Job: to join the shoulder of a hand-guided arm to its elbow servo. Datum: the shoulder axis, with the link lying level and its middle plane halfway between the horns.

- Shoulder horns: 19.2 diameter, 2.5 thick, outer faces 37.4 apart, four M3 threads each on a 14 circle; M3 × 6 screws. The link slides on endwise. The left horn, seen from the shoulder, is the driven one, and the head of its centre screw, 5.6 across and 2.4 high, stands out from its outer face. The right one idles: it gives way by 0.4 as the link slides on, and its screws draw it back.
- The shoulder servo's sleeve ends 16.8 from the axis, and the link turns 180 degrees over it.
- Elbow servo: axis parallel, 112 along and 27 up; case 24.7 along the link, 31.8 across, its tail 35.1 below its axis. Its upper part stays free for the next link's fork. Raised covers reach 17 to the left of its middle and 18 to the right. Each side has two pilot holes for 2 × 6 tapping screws, 20.5 apart along the link, 29 below the axis on the left and 32.75 on the right.
- Two flat leads, each of three 1.3 wires side by side and 4.1 wide, leave the elbow servo on the right, seen from the shoulder; one of them runs along the link's right side.
- Load: 20 N sideways at the handle, 386 from the shoulder axis.
- Dry rooms; 100 a year.

Sideways, 20 N at 386 mm is 7.7 N m. Two rails about 50 mm apart carry it as a pair of forces of some 155 N. Near the fork each rail is 14 mm high and at least 13.7 mm wide, so the stress stays low. A cross web at least 10.5 mm thick ties them together.

The fork's cheeks have a radius of 12 mm, which leaves 4.8 mm to the sleeve's end as the arm turns. Each horn screw sits on a 3.7 mm floor and takes 2.3 of the horn's 2.5 mm of thread. On the driven side a way 2.7 mm deep lets the centre screw's head pass; under the two screws nearest the fork's mouth it thins about a quarter of the head's seat to 1 mm, and the rest keeps the full floor.

The elbow servo drops into a pocket about 20 mm deep, on a 2.3 mm floor, with its upper half free for the fork. A notch 21 mm wide in the right wall lets its leads out, and a clip on the right rail holds the one that runs along the arm.

PLA printed flat is enough: bending then pulls along the layers rather than between them.

The model, in build123d:

```python
"""Upper arm.

The origin lies on the shoulder axis, halfway between the horns. The link runs toward -x, with z up and its right side at +y.
Servos and horns have frames of their own, with the output along +z.
Of the numbered places only J3_AT, and of the clips only "arm", shape this piece; the others belong to other links.
"""

import math
from functools import cache
from build123d import *

J1_HEIGHT = 47                        # middle of the base servo
J2_AT = (30.5, 0, 120)                # on the shoulder
J3_AT = (-112, 0, 27)                 # on the upper arm
J4_AT = (58.8, 0, 0)                  # middle of the roll servo, on the forearm
J5_AT = (137, 0, 3)                   # on the forearm
J6_AT = (42.4, 0, 0)                  # middle of the roll servo, on the wrist
J7_AT = (25.5, 0, 19.8)               # on the grip holder
HEAD, TAIL, CASE_HALF, LEDGE = 10.1, 35.1, 12.35, 15.9
FRONT_COVER = (-34, -11.5, 7, 17)     # raised cover: from x, to x, half width, height
REAR_COVER = (-29.5, -17, 9.3, 18)
FRONT_HOLES_X = -29
REAR_HOLES_X = -32.75
HOLES_Y = 10.25
HORN_FACE = 18.7
HORN_PCD = 14
HORN_HOLE = HORN_PCD / 2 * math.sqrt(0.5)
RUNNING = 0.1
M3 = 3
M3_CLEAR = 3.2
M3_RECESS = 6.1
M3_FLOOR = 3.7
M2_CLEAR = 2.2
M2_RECESS = 4.2
M2_FLOOR = 2
M3_HEAD = (5.6, 2.4)                  # ISO 7045: diameter, height
POCKET_PLAY = 0.25
LEAD_IN = 0.5
RIB_WIDTH, FLANK_RIB_AT, LEDGE_RIB_AT, POCKET_RAMP = 1.2, 14, 10.9, 1.5      # crush ribs in the servo pockets, and their lead-in
POCKET_HALF, POCKET_LEDGE = CASE_HALF + POCKET_PLAY, LEDGE + POCKET_PLAY
POCKET_FLOOR, M2_SEAT = -TAIL - RUNNING, LEDGE + M2_FLOOR
HORN_SEAT_D, HORN_SEAT_DEPTH, FORK_RAMP = 19.5, 0.8, (1.5, 0.7)
HEAD_WAY = (M3_HEAD[0] + 0.4, M3_HEAD[1] + 0.3)      # width and depth of the way for a drive horn's centre screw
CHEEK_R = 12
FORK_OUT = 31.6
FORK_IN = HORN_FACE - HORN_SEAT_DEPTH
CLIP = (10, 11, 3.8)                  # cable clip: length, width, height
CLIP_WAIST, CLIP_BELL, CLIP_FLARE = (4.6, 1.2), (6.8, 2.4), 2      # a lead is pinched in the waist and leaves by a bell mouth
CLIP_MOUTH = 1                        # narrower than a wire
FAR = 70                              # reach of a cut that runs out of its piece
TOWER_WAIST = -40.5
HOLDER_SCREW = (-50.3, 48.6)
HOLDER_HALF = 23.3
BAND_FRONT = 13.3
BAND_HALF = 15.2
HOLDER_CLIP = 9
SLEEVE_Z = (-21.7, 29.2)
SLEEVE_CLIP = (-30, 2)
ARM_END, ARM_LOW, ARM_WAIST_TOP, ARM_END_SIDES = -129, -10.5, 3.5, (-27.5, 23.5)
ARM_SIDE = [(-10.5, CHEEK_R, 3), (-19.5, ARM_WAIST_TOP), (-78.5, ARM_WAIST_TOP), (-82, 7), (-82, CHEEK_R, 2),
            (ARM_END, CHEEK_R, 4), (ARM_END, ARM_LOW, 2), (-CHEEK_R / 4, ARM_LOW)]
ARM_TAPER, ARM_TAPER_SLANT, ARM_ROUND = (-56, -84), 0.9, 3
ARM_ARCH = [(-15.5, -FORK_IN), (-30, -13), (-43, -6.5), (-47.5, 0)]
ARM_WINDOW = (-93, -65, 10)           # from, to, half width
LEAD_NOTCH = (21, 9)                  # width and floor
WEB_TOP = 0                           # the cross web lies below the rails
ARM_CLIP = (-32, -3.5)
CAGE_HALF = 18.5
CAGE_CLIP = (68, 26)
WRIST_HALF = 15
WRIST_CLIP = (45.5, -12)


def frame(at, x, z):
    return Location(Plane(origin=at, x_dir=x, z_dir=z))


X, Y, Z = Vector(1, 0, 0), Vector(0, 1, 0), Vector(0, 0, 1)
ORIGIN = (0, 0, 0)
SERVO = {1: frame((0, 0, J1_HEIGHT), X, Z), 2: frame(J2_AT, Z, -Y), 3: frame(J3_AT, Z, -Y), 4: frame(J4_AT, -Z, X),
         5: frame(J5_AT, X, -Y), 6: frame(J6_AT, -Y, X), 7: frame(J7_AT, Z, Y)}
HORNS = {1: SERVO[1], 2: frame(ORIGIN, -X, -Y), 3: frame(ORIGIN, X, -Y), 4: SERVO[4],
         5: frame(ORIGIN, X, -Y), 6: frame((-HORN_FACE, 0, 0), -Z, X), 7: frame(ORIGIN, X, Y)}
FRONT, REAR = 1, -1
BAND_SLANT = math.degrees(math.atan2(HOLDER_HALF - BAND_HALF, BAND_FRONT - TOWER_WAIST))
CLIPS = {"holder": Pos(TOWER_WAIST, HOLDER_HALF, HOLDER_SCREW[1]) * Rot(0, 0, -BAND_SLANT) * frame((HOLDER_CLIP, 0, 0), Z, Y),
         "sleeve": Pos(*SLEEVE_CLIP, SLEEVE_Z[0]) * Rot(180, 0, 0),
         "arm": frame((ARM_CLIP[0], FORK_OUT, ARM_CLIP[1]), -X, Y),
         "cage": frame((CAGE_CLIP[0], CAGE_HALF, CAGE_CLIP[1]), X, Y),
         "wrist": Pos(*WRIST_CLIP, WRIST_HALF)}


def outline(corners):
    """A closed outline. A corner is (u, v), or (u, v, radius) if it is rounded."""
    with BuildSketch() as sketch:
        Polygon(*[c[:2] for c in corners], align=None)
        for u, v, radius in (c for c in corners if len(c) == 3):
            fillet(sketch.vertices().sort_by_distance((u, v, 0))[0], radius)
    return sketch.sketch


def rectangle(u0, u1, v0, v1):
    return outline([(u0, v0), (u1, v0), (u1, v1), (u0, v1)])


def both_v(half):
    """Half an outline and its mirror image about v = 0."""
    return [*half, *[(c[0], -c[1], *c[2:]) for c in reversed(half) if c[1]]]


def both_u(half):
    return [*half, *[(-c[0], *c[1:]) for c in reversed(half) if c[0]]]


def circles(diameter, places=((0, 0),)):
    with BuildSketch() as sketch:
        with Locations(*places):
            Circle(diameter / 2)
    return sketch.sketch


def teardrops(diameter, places, point=None):
    """Holes with a roof that prints without support; point is its direction in degrees (None leaves them round)."""
    r = diameter / 2
    with BuildSketch() as sketch:
        with Locations(*places):
            Circle(r)
            if point is not None:
                Polygon((0, 0), (r, 0), (r, r), (0, r), align=None, rotation=point - 45)
    return sketch.sketch


def round_ended(corners, radius=CHEEK_R):
    """An outline that starts at (0, radius), ends at (0, -radius) and closes round the joint's axis."""
    with BuildSketch() as sketch:
        add(outline([(0, radius), *corners, (0, -radius)]))
        Circle(radius)
    return sketch.sketch


def along_x(sketch, x0, x1, mode=Mode.ADD):
    """Extrudes a sketch drawn in (y, z)."""
    extrude(Plane.YZ.offset(x0) * sketch, abs(x1 - x0), dir=X * (x1 - x0), mode=mode)


def along_y(sketch, y0, y1, mode=Mode.ADD):
    """Extrudes a sketch drawn in (x, z)."""
    extrude(Plane.XZ.offset(-y0) * sketch, abs(y1 - y0), dir=Y * (y1 - y0), mode=mode)


def along_z(sketch, z0, z1, mode=Mode.ADD):
    """Extrudes a sketch drawn in (x, y)."""
    extrude(Plane.XY.offset(z0) * sketch, abs(z1 - z0), dir=Z * (z1 - z0), mode=mode)


CUT, KEEP = Mode.SUBTRACT, Mode.INTERSECT
HORN_HOLES = [(i * HORN_HOLE, j * HORN_HOLE) for i in (1, -1) for j in (1, -1)]


def case_holes(side):
    return [(FRONT_HOLES_X if side == FRONT else REAR_HOLES_X, y) for y in (HOLES_Y, -HOLES_Y)]


def rib(at, wall, tip):
    """The corners (along, across) of a crush rib that stands on a wall."""
    return [(at - RIB_WIDTH, wall), (at - RIB_WIDTH / 2, tip), (at + RIB_WIDTH / 2, tip), (at + RIB_WIDTH, wall)]


def pocket_section():
    """Across a servo in (y, z): the walls stand clear, and two crush ribs in each of the four touch the case."""
    quarter = [*rib(LEDGE_RIB_AT, POCKET_LEDGE, LEDGE), (POCKET_HALF, POCKET_LEDGE),
               *[(y, z) for z, y in reversed(rib(FLANK_RIB_AT, POCKET_HALF, CASE_HALF))]]
    return outline(both_u(both_v(quarter)))


def pocket_mouth(x, outward=1):
    """The lead-in on all four sides of a pocket that opens at x."""
    with BuildPart() as mouth:
        for level, play in ((x - outward * POCKET_RAMP, 0), (x, POCKET_PLAY + LEAD_IN)):
            with BuildSketch(Plane.YZ.offset(level)):
                Rectangle(2 * (CASE_HALF + play), 2 * (LEDGE + play))
        loft()
    return mouth.part


def servo_pocket(mouth):
    """The room for a servo, which slides in tail first past a lead-in at x = mouth (None if the piece has a slanted one of its own)."""
    with BuildPart() as room:
        along_x(pocket_section(), POCKET_FLOOR, HEAD)
        for side, (start, _, half, height) in ((FRONT, FRONT_COVER), (REAR, REAR_COVER)):
            half += POCKET_PLAY
            along_z(rectangle(start - POCKET_PLAY, HEAD, -half, half), 0, side * (height + POCKET_PLAY))
        if mouth is not None:
            add(pocket_mouth(mouth))
    return room.part


def case_fixing(side, out, point=0):
    """Holes and recesses for the two M2 screws on one side of a servo."""
    with BuildPart() as holes:
        along_z(circles(M2_CLEAR, case_holes(side)), side * LEDGE, side * M2_SEAT)
        along_z(teardrops(M2_RECESS, case_holes(side), point), side * M2_SEAT, side * out)
    return holes.part


def horn_fixing(side, out, point=None, centre=True, slides=True):
    """A horn's seat, open toward -x if the link slides on, with four recessed M3 holes and room for a drive horn's centre screw."""
    seat, r, face = HORN_FACE + M3_FLOOR, HORN_SEAT_D / 2, side * HORN_FACE
    head_r, head_top = HEAD_WAY[0] / 2, HORN_FACE + HEAD_WAY[1]
    with BuildPart() as ramp:
        with BuildSketch(Plane.XZ):
            add(outline([(CHEEK_R - FORK_RAMP[0], face), (CHEEK_R + FORK_RAMP[0], face), (CHEEK_R + FORK_RAMP[0], face + side * 2 * FORK_RAMP[1])]))
        revolve(axis=Axis.Z)
        along_z(rectangle(-FAR, 0, -r, r), -FAR, FAR, KEEP)
    with BuildPart() as holes:
        with BuildSketch(Plane.XZ):
            add(outline([(0, face), (r, face), (r, side * (FORK_IN + LEAD_IN)), (r + LEAD_IN, side * FORK_IN), (0, side * FORK_IN)]))
        revolve(axis=Axis.Z)
        if side == FRONT:
            along_z(circles(2 * head_r), HORN_FACE, head_top)
        if slides:
            along_x(outline(both_u([(r, face), (r, side * (FORK_IN + LEAD_IN)), (r + LEAD_IN, side * FORK_IN)])), 0, -CHEEK_R - 1)
            add(ramp.part)
        if slides and side == FRONT:
            # the groove opens into the two holes beside it, so that no skin stays between them
            along_z(rectangle(-CHEEK_R - 1, 0, -head_r, head_r), HORN_FACE, head_top)
            along_z(rectangle(-HORN_HOLE - M3 / 2, M3 / 2 - HORN_HOLE, -HORN_HOLE, HORN_HOLE), HORN_FACE, head_top)
        along_z(circles(M3_CLEAR, HORN_HOLES), face, side * seat)
        along_z(teardrops(M3_RECESS, HORN_HOLES, point), side * seat, side * out)
        if centre:
            along_z(teardrops(M3_CLEAR, [(0, 0)], point), face, side * out)
    return holes.part


def lead_way(length):
    """The way of a flat lead along x: a waist that pinches it, between two bell mouths."""
    end = length / 2
    with BuildPart() as way:
        for x, size in ((-end, CLIP_BELL), (CLIP_FLARE - end, CLIP_WAIST), (end - CLIP_FLARE, CLIP_WAIST), (end, CLIP_BELL)):
            with BuildSketch(Plane.YZ.offset(x)):
                Rectangle(*size)
        loft(ruled=True)
    return way.part


@cache
def cable_clip():
    """Two hooks on z = 0 that grip a lead running along x; it snaps in edgewise between them."""
    length, width, height = CLIP
    middle, mouth = CLIP_BELL[1] / 2, CLIP_MOUTH / 2
    with BuildPart() as clip:
        along_x(outline(both_u([(width / 2, -1), (width / 2, height, 1)])), -length / 2, length / 2)
        add(Pos(0, 0, middle) * lead_way(length), mode=CUT)
        along_x(outline(both_u([(mouth, middle), (mouth, height - LEAD_IN), (mouth + LEAD_IN, height)])), -length / 2, length / 2, CUT)
    return clip.part


wide, narrow = ARM_TAPER
slant = Vector(ARM_TAPER_SLANT, 0, 1).normalized()
window_back, window_front, window_half = ARM_WINDOW
with BuildSketch() as side_view:
    add(round_ended(ARM_SIDE))
    add(rectangle(ARM_END, FAR, -FAR, ARM_LOW), mode=CUT)
with BuildPart() as arm:
    along_y(side_view.sketch, -FORK_OUT, FORK_OUT)
    for fork, end in zip((-FORK_OUT, FORK_OUT), ARM_END_SIDES):
        taper = outline([(wide, fork), (narrow, end), (ARM_END - FAR, end), (ARM_END - FAR, fork)])
        extrude(taper, FAR / 2, dir=slant, both=True, mode=CUT)
    flanks = [f for f in arm.faces() if abs(f.normal_at().Y) > 0.9]
    fillet([e for e in arm.edges() if sum(e in f.edges() for f in flanks) == 1], ARM_ROUND)
    # the fork's arch, and the window behind the web
    with BuildSketch(Plane.XY.offset(-CHEEK_R)):
        with BuildLine():
            Spline(*ARM_ARCH, tangents=[(-1, 0), (0, 1)])
            Polyline((FAR, 0), (FAR, -FORK_IN), ARM_ARCH[0])
            mirror(about=Plane.XZ)
        make_face()
        window = outline(both_v([(window_front, -window_half, window_half - 1), (window_back, -window_half, 2)]))
        add(Pos(0, sum(ARM_END_SIDES) / 2) * window)
    extrude(amount=2 * CHEEK_R, mode=CUT)
    trough = both_u([(window_half - 2 - (ARM_WAIST_TOP - WEB_TOP), WEB_TOP), (window_half - 2, ARM_WAIST_TOP)])
    along_x(Pos(sum(ARM_END_SIDES) / 2, 0) * outline(trough), window_front - window_half, ARM_ARCH[1][0], CUT)
    add(HORNS[2] * horn_fixing(FRONT, FAR, -90), mode=CUT)
    add(HORNS[2] * horn_fixing(REAR, FAR, -90, centre=False), mode=CUT)
    # pocket for the elbow servo, with a notch for its leads
    add(SERVO[3] * servo_pocket(CHEEK_R - J3_AT[2]), mode=CUT)
    add(SERVO[3] * case_fixing(FRONT, FAR), mode=CUT)
    add(SERVO[3] * case_fixing(REAR, FAR), mode=CUT)
    along_y(rectangle(J3_AT[0] - LEAD_NOTCH[0] / 2, J3_AT[0] + LEAD_NOTCH[0] / 2, LEAD_NOTCH[1], CHEEK_R), 0, FAR, CUT)
    add(CLIPS["arm"] * cable_clip())

result = arm.part
```
